The drilling beam lies in a cradle that tilts about a level axis. You design the cradle's driven side: it takes the tilting torque from a slewing ring and gives it to the beam.

Positions are from the tilt axis, with the beam level above it.
- Slewing ring: eight M16 bolts on a 220 circle, the first 22.5 degrees from the beam's direction. A 100 mm shaft passes through the middle.
- Cradle floor: a plate 12 mm thick, from 134 to 146 above the axis and 390 long, welded to your part.
- Beam: its flat side lies against your part from 146 to 226 above the axis. M12 screws enter it at 206, at the middle and 165 mm to each side.

The worst load is 25 kN along the beam, 394 mm above the axis. It tilts 93 degrees each way. 100 a year.

25 kN at 394 mm makes 9,850 N·m, and this side takes all of it. The shape follows the load: a round lower part about the ring, of 182 mm radius, joined by straight tangents to a 390 mm wide top that matches the floor plate and the beam's screws.

In 12 mm S355 the section across the axis, less a 120 mm bore, has a modulus of about 255,000 mm³, so bending is near 39 MPa. The torque puts 9,850 / (8 x 0.11) = 11.2 kN on each ring bolt, and the 25 kN itself adds up to 25 / 8 = 3.1 kN if the cradle's other side takes none of it: 14.3 kN at most. Friction under an M16 of class 10.9, tightened to 110 kN on bare faces, holds about 0.15 x 110 = 16.5 kN.

The bore clears the shaft by 10 mm all round. The top edge, at 225, stops 1 mm under the top of the beam's box rail. The outline is laser cut and its edges dressed by hand. The ring's 17.5 mm holes are drilled only in the welded cradle, so that distortion doesn't shift the bolt circle.

CAD program (build123d, mm):

```python
"""Near cheek."""

from math import acos, atan2, cos, hypot, radians, sin
from build123d import *

G38 = 16.66
G1 = 33.25
CLEARANCE = {5: 5.5, 6: 6.6, 8: 9, 10: 11, 12: 13.5, 16: 17.5, 20: 22, G38: 17.5, G1: 34.5}
EDGE_BREAK = 0.3  # on cut edges that a hand meets
PITCH_WORM_TILT = 30
PITCHER = dict(r=172, case_h=104, h=113, wheel=133, hub=80, bore=60, worm_z=49, worm=(148, 110),
               foot=(12, 285, 16, PITCH_WORM_TILT), ring=(16, 220, 8, 22.5), recess=(212, 19))
RAIL = (50, 40, 5)
RAIL_H = 186
BELLY_H = RAIL_H - RAIL[1]
CHEEK_T = 12
CHEEK_HALF = 195
CHEEK_TOP = 225
CHEEK_RS = (182, 150)
SIDE_BOLT_H = RAIL_H + RAIL[1] / 2
SIDE_BOLT_SS = (-165, 0, 165)


def section(*corners):
    """Half the section of a round piece through (diameter, z) corners; a third number chamfers that corner."""
    points, path = [Vector(c[0] / 2, 0, c[1]) for c in corners], []
    for k, (corner, point) in enumerate(zip(corners, points)):
        near = points[k - 1], points[(k + 1) % len(points)]
        path += [point + (other - point).normalized() * corner[2] for other in near] if len(corner) > 2 else [point]
    return Face(Wire.make_polygon(path))


def polar(diameter, angles):
    return [(diameter / 2 * cos(radians(a)), diameter / 2 * sin(radians(a))) for a in angles]


def circle_of(diameter, count, first=0.0):
    return polar(diameter, [first + 360 * k / count for k in range(count)])


def at(origin, z_dir=(0, 0, 1), x_dir=None):
    """A place with its z axis along z_dir."""
    return Plane(origin, x_dir or ((1, 0, 0) if abs(z_dir[0]) < 1e-6 else (0, 0, 1) if abs(z_dir[2]) < 1e-6 else (0, 1, 0)), z_dir).location


def up(points, z):
    return [at((x, y, z)) for x, y in points]


class Cut(BasePartObject):
    """A round cut down from each current location, by its section."""

    def __init__(self, *corners):
        super().__init__(Solid.revolve(section(*corners), 360, Axis.Z), mode=Mode.SUBTRACT)


class Through(Cut):
    def __init__(self, d, depth):
        super().__init__((0, 3), (d, 3), (d, -depth), (0, -depth))


class Round(BasePartObject):
    """A cylinder from z0 to z1 at each current location."""

    def __init__(self, d, z0, z1, mode=Mode.ADD):
        super().__init__(Solid.make_cylinder(d / 2, z1 - z0, Plane.XY.offset(z0)), mode=mode)


def cut_edges(part, thickness):
    """Where the two faces of a sheet or plate meet its cut rim and windows; these edges are dressed by hand on the flat blank."""
    skins = [face for face in part.faces() if 2 * face.area > thickness * sum(edge.length for edge in face.edges())]
    edges = [edge for face in skins for wire in face.wires() if wire.length > 20 * thickness for edge in wire.edges()]
    return [edge for edge in edges if sum(edge.is_same(other) for other in edges) == 1]


def bolts(pattern, turn=0.0):
    _, circle, count, first = pattern
    return circle_of(circle, count, first + turn)


def cheek_face(radius):
    lean = atan2(BELLY_H, CHEEK_HALF) - acos(radius / hypot(CHEEK_HALF, BELLY_H))
    s, h = radius * cos(lean), radius * sin(lean)
    with BuildSketch() as face:
        with BuildLine():
            Polyline((s, h), (CHEEK_HALF, BELLY_H), (CHEEK_HALF, CHEEK_TOP), (-CHEEK_HALF, CHEEK_TOP), (-CHEEK_HALF, BELLY_H), (-s, h))
            ThreePointArc((-s, h), (0, -radius), (s, h))
        make_face()
        with Locations([(s, SIDE_BOLT_H) for s in SIDE_BOLT_SS]):
            Circle(CLEARANCE[12] / 2, mode=Mode.SUBTRACT)
    return face.sketch


with BuildPart() as cheek:
    extrude(cheek_face(CHEEK_RS[0]), CHEEK_T)
    Round(2 * PITCHER["bore"], 0, CHEEK_T, Mode.SUBTRACT)
    chamfer(cut_edges(cheek.part, CHEEK_T), EDGE_BREAK)
    with Locations(up(bolts(PITCHER["ring"]), CHEEK_T)):
        Through(CLEARANCE[16], CHEEK_T)

result = cheek.part
```
